- Job: lid over the battery hatch of a forearm housing, opened by hand without tools.
- Datum: a hub's axis on the housing's centreline, at the arm-side face; x to the elbow, y across, z outward, mm.
- Housing: 40 wide, rear end x 144; outer face z 32, curving down at R100 from x 102.
- In it: a ramp that rises from x 27 to z 36 at x 40, just ahead of the lid, and in its rear face two windows at x 37–41, y ±6.5, each 6.6 wide, roof z 33.6; a catch at x 137.5–142, 14 wide, top z 30.5; the hatch, 65.8×30.8, centred on x 104.
- Sliding latch: 11 wide, 1.8 thick, underside z 26.2, travel 2.6 forward; knob 4×11 at x 126; spring 3 across, x 110–120.
- Plate that holds the battery down: top z 26.05, M2 screws at (124, ±11) seated at z 27.05, pushed outward with 3 N.
- Button 10 across at x 63; status light at x 53.
- Indoor use, knocks; 1,000 a year.

A light lid that takes knocks and shows: PC-ABS, injection moulded, 2 mm thick. Its top lies at z 36 and follows the housing's curve at the rear.

Two hooks, 6 wide and 1.5 thick, enter the front windows, so only the rear needs a latch. Two ribs drop into the hatch and end 0.3 mm short of its rear edge; the cover can't slide back off its hooks.

The latch runs between two guide ribs under the skin. Its slot is 6.6 long: the 4 mm knob plus 2.6 of travel. A low guard stands behind the knob, and a cross rib keeps the bolt from lifting. Two bosses take inserts for the battery's plate.

The 3 N from the battery acts between hooks and latch, so two ribs, 1 mm thick, run from the hooks to the guides and stiffen that span.

The part in build123d (millimetres):

```python
"""Cover."""

import math
from build123d import *

WALL, RIB = 2, 1.4
DRAFT, RIB_DRAFT = 1, 0.6           # walls and ribs lean for the mould
FIT = 0.15
M2_SEAT = 3
INSERT_LENGTH = 4
M2_BOSS = 6
HALF, REAR, REAR_CORNER = 20, 144, 3
SEAM, FACE, TOP = 18, 32, 36        # heights of a seam in the housing, the housing's outer face and the cover's top
RAMP_START = 24
RAMP_TOP = 40
RAMP_TAIL = 48
CURVE_X, CURVE_R = 102, 104         # the cover curves down from here
BATTERY_X = 104
GIRDER, GIRDER_LOW, GIRDER_FRONT = 1, 27, 72.5          # the cover's two ribs
COVER_HALF, COVER_END, COVER_ROUND, COVER_NOSE_HALF = 18.5, 147, 3, 16
HOOK_Y, HOOK_WIDTH, HOOK_LENGTH, HOOK_THICK = 6.5, 6, 2.4, 1.5
HATCH_RIB_X, HATCH_RIB_Y, HATCH_RIB_LENGTH = 134.6, 11, 4
BUTTON_X = 63
BUTTON_D = 10
LIGHT_X, LIGHT_HOLE = 53, 1.5
KNOB_X = 126
KNOB_LENGTH = 4
KNOB_WIDTH = 11
GUARD_X, GUARD_LENGTH, GUARD_TOP = 130.5, 2, 33.5
WINDOW_X, WINDOW_SIZE = 139, (7.5, 15)
LATCH_Z = 26.2
LATCH_THICK = 1.8
LATCH_TRAVEL = 2.6
SHUTTER_X = 120
BOLT_RIB_X = 131.4
BOLT_PLAY = 0.05
SPRING_D = 3
SPRING_FITTED = 10
RETAINER_SCREWS = [(124, -11), (124, 11)]
RETAINER_BOSS = 1
RETAINER_X, RETAINER_TOP, RETAINER_SIZE = 112, LATCH_Z - FIT, (40, 29)      # its flat underside holds the battery down, and reaches past the pack's middle


def tan(degrees):
    return math.tan(math.radians(degrees))


def level(z):
    return Plane.XY.offset(z)


def both_sides(points):
    """An outline that is symmetric about x, anticlockwise, from its upper half."""
    return [*((x, -y) for x, y in points), *reversed(points)]


def insert_seats(places, z, depth, diameter=M2_SEAT):
    """Tapered holes for inserts, from z upward."""
    with BuildPart() as seats:
        with Locations([(x, y, z) for x, y in places]):
            Cone(diameter / 2, diameter / 2 - depth * tan(RIB_DRAFT), depth, align=(Align.CENTER, Align.CENTER, Align.MIN))
    return seats.part


def side_profile(depth):
    """All that lies more than depth under the cover's face, seen from the side."""
    with BuildSketch(Plane.XZ) as profile:
        with BuildLine():
            curve = CenterArc((CURVE_X, TOP - CURVE_R), CURVE_R - depth, 90, -35)
            Polyline(curve @ 1, ((curve @ 1).X, 0), (-2 * HALF, 0), (-2 * HALF, TOP - depth), curve @ 0)
        make_face()
    return profile.sketch


def cover_section(inset=0):
    """Across the cover and the ramp: a flat top with round shoulders."""
    half, high = COVER_HALF - inset, TOP - inset
    with BuildSketch(Plane.YZ.offset(RAMP_START)) as section:
        lean = tan(2 * DRAFT)
        Polygon((-half - 2 * lean, FACE - 2), (half + 2 * lean, FACE - 2), (half - (high - FACE) * lean, high), ((high - FACE) * lean - half, high), align=None)
        fillet(section.vertices().group_by(Axis.Y)[-1], COVER_ROUND - inset)
    return section.sketch


def cover_plan(inset=0):
    with BuildSketch() as plan:
        Polygon(*both_sides([(RAMP_TOP, COVER_NOSE_HALF), (RAMP_TAIL + 3, HALF), (COVER_END, HALF)]), align=None)
        fillet(plan.vertices().group_by(Axis.X)[-1], REAR_CORNER + 1)
        if inset:
            offset(amount=-inset, kind=Kind.INTERSECTION)
    return plan.sketch


def cover_body(inset=0):
    """The cover's bulk, or with inset the room under it."""
    with BuildPart() as body:
        with BuildLine(Plane.XZ) as spine:
            Line((RAMP_START, TOP), (CURVE_X, TOP))
            CenterArc((CURVE_X, TOP - CURVE_R), CURVE_R, 90, -30)
        sweep(cover_section(inset), spine.wire())
        extrude(cover_plan(inset).moved(Pos(0, 0, SEAM)), TOP - SEAM + 1, taper=DRAFT, mode=Mode.INTERSECT)
    return body.part


def girders(y, rear):
    """Two ribs that stiffen the cover from its hooks to the latch's guides: shallow over the shell, deep in the hatch, where they back the retainer."""
    front, lean = RAMP_TOP + WALL / 2, 0.1
    toe = RETAINER_X - RETAINER_SIZE[0] / 2
    with BuildPart() as ribs:
        with BuildSketch(level(RETAINER_TOP)):
            with Locations([(BATTERY_X, s * y) for s in (-1, 1)]):
                Rectangle(REAR, GIRDER)
        extrude(amount=TOP - RETAINER_TOP, taper=-RIB_DRAFT)
        with BuildSketch(Plane.XZ):
            Polygon((front, TOP), (front, FACE + FIT), (GIRDER_FRONT - lean, FACE + FIT), (GIRDER_FRONT, GIRDER_LOW), (toe, GIRDER_LOW), (toe + 1, RETAINER_TOP),
                    (rear, RETAINER_TOP), (rear, TOP), align=None)
        extrude(amount=HALF, both=True, mode=Mode.INTERSECT)
    return ribs.part


guide_y, seat_x = KNOB_WIDTH / 2 + FIT, SHUTTER_X - SPRING_FITTED
with BuildPart() as cover:
    add(cover_body())
    extrude(side_profile(TOP - FACE), 2 * HALF, both=True, mode=Mode.SUBTRACT)
    with BuildSketch(level(FACE)):          # hooks
        with Locations([(RAMP_TOP - HOOK_LENGTH / 2 + 0.8, s * HOOK_Y) for s in (-1, 1)]):
            Rectangle(HOOK_LENGTH + 1, HOOK_WIDTH)
    extrude(amount=HOOK_THICK)
    with BuildSketch(level(GUARD_TOP)):     # guard behind the latch knob
        with Locations((GUARD_X, 0)):
            SlotOverall(KNOB_WIDTH - 0.4, GUARD_LENGTH, rotation=90)
    extrude(amount=-2.5, taper=-2 * DRAFT)
    add(cover_body(WALL), mode=Mode.SUBTRACT)
    with BuildPart():
        with BuildSketch(level(RETAINER_TOP)):      # the latch's guides and the spring's seat
            with Locations([((seat_x - RIB + GUARD_X + 2) / 2, s * (guide_y + RIB / 2)) for s in (-1, 1)]):
                Rectangle(GUARD_X + 2 - seat_x + RIB, RIB)
            with Locations((seat_x - RIB / 2, 0)):
                Rectangle(RIB, 2 * guide_y)
        extrude(amount=TOP - RETAINER_TOP, taper=-RIB_DRAFT)
        with BuildSketch(level(RETAINER_TOP + RETAINER_BOSS)):      # the retainer's bosses
            with Locations(RETAINER_SCREWS):
                Circle(M2_BOSS / 2)
            with Locations([(x, math.copysign(guide_y + 2, y)) for x, y in RETAINER_SCREWS]):
                Rectangle(4, 3)
        extrude(amount=TOP - RETAINER_TOP, taper=-RIB_DRAFT)
        with BuildSketch(level(LATCH_Z + LATCH_THICK + FIT)):       # ribs that keep the spring straight and the latch down
            with Locations([((seat_x - 1 + SHUTTER_X - LATCH_TRAVEL - 0.2) / 2, s * (SPRING_D / 2 + 0.3 + 0.6)) for s in (-1, 1)]):
                Rectangle(SHUTTER_X - LATCH_TRAVEL - 0.2 - seat_x + 1, 1.2)
        extrude(amount=TOP - LATCH_Z, taper=-RIB_DRAFT)
        with BuildSketch(level(RETAINER_TOP - WALL)):       # ribs that drop into the hatch and keep the hooks engaged
            with Locations([(HATCH_RIB_X, s * HATCH_RIB_Y) for s in (-1, 1)]):
                Rectangle(HATCH_RIB_LENGTH, RIB)
        extrude(amount=TOP - LATCH_Z, taper=-RIB_DRAFT)
        with BuildSketch(level(LATCH_Z + LATCH_THICK + BOLT_PLAY)):
            with Locations((BOLT_RIB_X, 0)):
                Rectangle(GIRDER, 2 * guide_y + RIB)
        extrude(amount=TOP - LATCH_Z, taper=-RIB_DRAFT)
        add(girders(guide_y + RIB / 2, seat_x - RIB / 2))
        extrude(side_profile(WALL / 2), 2 * HALF, both=True, mode=Mode.INTERSECT)
    with BuildSketch(level(SEAM)):
        with Locations((BUTTON_X, 0)):
            Circle(BUTTON_D / 2 + 0.4)
        with Locations((LIGHT_X, 0)):
            Circle(LIGHT_HOLE / 2)
        with Locations((KNOB_X - LATCH_TRAVEL / 2, 0)):
            RectangleRounded(KNOB_LENGTH + LATCH_TRAVEL, KNOB_WIDTH + 0.2, 0.6)
        with Locations((WINDOW_X, 0)):
            RectangleRounded(*WINDOW_SIZE, 0.8)
    extrude(amount=TOP, mode=Mode.SUBTRACT)
    add(insert_seats(RETAINER_SCREWS, RETAINER_TOP + RETAINER_BOSS, INSERT_LENGTH + 1), mode=Mode.SUBTRACT)

result = cover.part
```
